- Rear closure of an air cylinder that frees a spindle's tool; also the rest stop of its rear piston.
- Datum: the cylinder's rear face, z = 0, with z running rearward.
- Cylinder: 120 mm outside, 98 mm bore, sealed by a 92.5 × 3 mm O-ring.
- Piston: 98 mm across. Its rear face must rest at z = −8, where return springs hold it with about 0.4 kN. Air arrives through a 10.2 mm hole in its centre.
- Six M6 × 120 mm bolts on a 109 mm circle, with 10 mm heads, clamp the whole cylinder from behind. They screw into a plate that lies from z = −114 to −107 and must not come out at its front.
- Pressure: up to 6 bar, or 4.5 kN on the bore's area. The cylinder itself pushes rearward on this part with another 4.3 kN.
- Cooling air flows past outside; the fan starts at z = 46.
- 1,500 pieces a year.

Nothing slides in this part, so it is a plain turned disc of 6061-T6 with an ordinary 10 µm anodised layer.

The flange is 7 mm thick because of the bolts: 120 mm long, they end at z = −113. That gives them 6 mm of thread in the front plate and keeps their tips 1 mm inside it. Air loads each with (4.5 + 4.3) / 6 = 1.5 kN.

A 97.9 mm spigot reaches 8 mm into the bore. Its end face is the piston's stop, and its rim holds the O-ring in a 4.15 mm groove with 1.9 mm of metal on either side.

The piston rests flat on that face, and air would at first press only on the area of its 10.2 mm hole. A recess 50 mm across and 1.5 mm deep opens 1,963 mm² to the air at once, and the ring round it still stops the piston squarely.

The model, in OpenSCAD:

```openscad
// Cylinder cap.

$fn = 192;

NOSE_AT = 9;
NOSE_L = 96;
FLANGE_T = 11;
BODY_AT = NOSE_AT + NOSE_L + FLANGE_T;
BODY_L = 220;
SEAT_AT = BODY_AT + BODY_L;
REAR_AT = 316;
REAR_W = 14;
SEAT_T = 10;
COLLAR_AT = REAR_AT + 2 * REAR_W;
COLLAR_L = 21;
DRAW_STROKE = 8;
SLIDE_PLAY = 0.1;
DRAW_ROOM = DRAW_STROKE + 1;
TARGET_AT = COLLAR_AT + COLLAR_L + DRAW_ROOM;
TARGET_L = 11;
CYLINDER_D = 120;
PISTON_D = 98;
PISTON_T = 11;
TIE_PCD = 109;
PUSHER_GAP = 1;
CATCH_AT = SEAT_AT + SEAT_T;
CATCH_T = 7;
BARREL_AT = CATCH_AT + CATCH_T;
BARREL_L = 75;
PUSHER_AT = TARGET_AT + TARGET_L + PUSHER_GAP;
PUSHER_HEAD = 14;
PISTON_AT = PUSHER_AT + PUSHER_HEAD;
STEM_L = 30;
STEM_AT = PISTON_AT + PISTON_T;
STAGE_AT = BARREL_AT + BARREL_L;
STAGE_L = 32;
CAP_AT = STAGE_AT + STAGE_L;
CAP_T = 7;
CAP_RECESS = 50;
CAP_RECESS_DEPTH = 1.5;
CAP_SPIGOT = CAP_AT - STEM_AT - STEM_L - PISTON_T;
SEAL_GROOVE_W = 4.15;
SEAL_GROOVE_DEPTH = 2.65;

TIE_D = 6.6;
BEVEL = 0.5;
eps = 0.01;

// Places its children evenly around a pitch circle.
module ring_of(pcd, count, start = 0) {
    for (k = [0 : count - 1])
        rotate([0, 0, start + 360 * k / count])
            translate([pcd / 2, 0, 0])
                children();
}

module rod(d, z0, z1) {
    translate([0, 0, z0])
        cylinder(d = d, h = z1 - z0);
}

// Revolves a half section whose corners are [diameter, z].
module turned(corners) {
    rotate_extrude()
        polygon([for (c = corners) [c[0] / 2, c[1]]]);
}

module groove(outer, inner, z0, width) {
    turned([[inner, z0], [outer, z0], [outer, z0 + width], [inner, z0 + width]]);
}

module piston_seal_groove(middle) {
    groove(PISTON_D + 1, PISTON_D - 2 * SEAL_GROOVE_DEPTH, middle - SEAL_GROOVE_W / 2, SEAL_GROOVE_W);
}

module cap() {
    spigot_d = PISTON_D - SLIDE_PLAY;

    difference() {
        turned([
            [0, -CAP_SPIGOT],
            [spigot_d - 2 * BEVEL, -CAP_SPIGOT],
            [spigot_d, BEVEL - CAP_SPIGOT],
            [spigot_d, 0],
            [CYLINDER_D - 2 * BEVEL, 0],
            [CYLINDER_D, BEVEL],
            [CYLINDER_D, CAP_T - BEVEL],
            [CYLINDER_D - 2 * BEVEL, CAP_T],
            [0, CAP_T]
        ]);
        rod(CAP_RECESS, -CAP_SPIGOT - eps, CAP_RECESS_DEPTH - CAP_SPIGOT);
        piston_seal_groove(-CAP_SPIGOT / 2);

        // tie bolts
        ring_of(TIE_PCD, 6)
            rod(TIE_D, -1, CAP_T + eps);
    }
}

cap();
```
